Front plate for an instrument's controls; wet gloves touch it. Room: 220 x 112. Centre is datum, y up the slope.

- Cabinet threads: M3 at x 0, ±102.5, y ±49.5.
- Display window pane, 86 x 39, at (−47, 17), let in flush; its bezel has M2.5 screws ±41, ±24 from there. The display hangs behind, on M3 fixings ±46.5, ±27.5 from (−47, 14).
- Keypad body, 69 x 67, at (54.5, 1); M3 fixings ±38.5, ±37.5 from there. A frame, 89 x 88, is glued on the face round it, over the fixings.
- Power switch, 16 thread, at (−60, −31.5).
- Stop and start, 12 threads, at (−32.5, −31.5) and (−7, −31.5). Stop has a 2 mm locating peg 9.5 above.
- Lamp and toggle, 6 threads, at (−89, −22) and (−89, −38). The toggle's washer has a 2 x 1 tab 6.4 above.

Keys are pressed with up to 3 N. The plate must be earthed; the wire lands on its back at (7, −24). 150 a year.

The plate is flat and full of openings, so it is laser-cut from sheet. I use 5052 aluminium, 2 thick: it takes weld studs for the display and the earth wire without marking the face, and anodising protects it from wet gloves.

It is 214 x 108 with R3 corners, which leaves a small margin on the slope. The six cabinet screws are countersunk, so the face wipes clean.

Let-in parts get room all round: 0.25 a side at the display pane, 0.5 at the keypad. Threaded bushes have 0.2 play in their holes. Two 2.4 holes take the stop switch's peg and the toggle washer's tab, which keep those controls from turning when their nuts are tightened or the lever is thrown.

The keypad's four 3 mm holes take press-in studs, so nothing shows through the frame. Tumbling breaks the edges before anodising; the earth point is masked to stay bare.

The part in FreeCAD (millimetres):

```python
"""Control plate. Origin: the middle of its face."""

import FreeCAD as App
import Part
from FreeCAD import Vector

CLEAR = {2.5: 2.9, 3: 3.4, 4: 4.5, 5: 5.5, 6: 6.6}
COUNTERSINK = {2.5: 5, 3: 6}
CUTOUT_PLAY = 0.5
BUSH_PLAY = 0.2
PANEL_SIZE = (214, 108)
PANEL_R = 3
PANEL_T = 2
PANEL_SCREWS = [(x, s) for s in (-49.5, 49.5) for x in (-102.5, 0, 102.5)]
DISPLAY_AT = (-47, 17)
FILTER_SIZE = (86, 39)
WINDOW_R = 2
BEZEL_HOLES = [(u, v) for v in (-24, 24) for u in (-41, 41)]
KEYPAD_AT = (54.5, 1)
KEYPAD_BOSS = (69, 67)
KEYPAD_R = 3
KEYPAD_STUDS = [(u, v) for v in (-37.5, 37.5) for u in (-38.5, 38.5)]
BUTTON_ROW = -31.5
POWER_AT, STOP_AT, START_AT = (-60, BUTTON_ROW), (-32.5, BUTTON_ROW), (-7, BUTTON_ROW)
BUTTON_THREAD = 12
POWER_THREAD = 16
LAMP_AT, TOGGLE_AT, BUSH_THREAD = (-89, -22), (-89, -38), 6
STOP_PEG_R = 9.5
LOCK_TAB_R = 6.4
LOCK_HOLE = 2.4


def about(centre, offsets):
    return [(centre[0] + u, centre[1] + v) for u, v in offsets]


def with_play(size, play=CUTOUT_PLAY):
    return size[0] + play, size[1] + play


def rounded_block(centre, size, r):
    """A block through the panel's thickness, with its upright edges rounded."""
    corner = Vector(centre[0] - size[0] / 2, centre[1] - size[1] / 2, -PANEL_T)
    block = Part.makeBox(size[0], size[1], PANEL_T, corner)
    upright = [e for e in block.Edges if e.BoundBox.ZLength > PANEL_T / 2]
    return block.makeFillet(r, upright)


def drill(places, d, depth):
    """Holes from each place into the piece."""
    return [Part.makeCylinder(d / 2, depth, Vector(x, y, -depth)) for x, y in places]


def countersink(places, d, thickness):
    """Clearance holes with a 90 degree seat for the screw's head."""
    r = COUNTERSINK[d] / 2
    seats = [Part.makeCone(0, r, r, Vector(x, y, -r)) for x, y in places]
    return drill(places, CLEAR[d], thickness) + seats


plate = rounded_block((0, 0), PANEL_SIZE, PANEL_R)

cutouts = [
    rounded_block(DISPLAY_AT, with_play(FILTER_SIZE), WINDOW_R),
    rounded_block(KEYPAD_AT, with_play(KEYPAD_BOSS, 2 * CUTOUT_PLAY), KEYPAD_R + CUTOUT_PLAY),
]
for places, d in ((about(KEYPAD_AT, KEYPAD_STUDS), 3), (about(DISPLAY_AT, BEZEL_HOLES), CLEAR[2.5]),
                  ([POWER_AT], POWER_THREAD + BUSH_PLAY), ([STOP_AT, START_AT], BUTTON_THREAD + BUSH_PLAY),
                  ([LAMP_AT, TOGGLE_AT], BUSH_THREAD + BUSH_PLAY),
                  (about(TOGGLE_AT, [(0, LOCK_TAB_R)]) + about(STOP_AT, [(0, STOP_PEG_R)]), LOCK_HOLE)):
    cutouts += drill(places, d, PANEL_T)
cutouts += countersink(PANEL_SCREWS, 3, PANEL_T)

for cutout in cutouts:
    plate = plate.cut(cutout)

result = plate.removeSplitter()
Part.show(result)
```
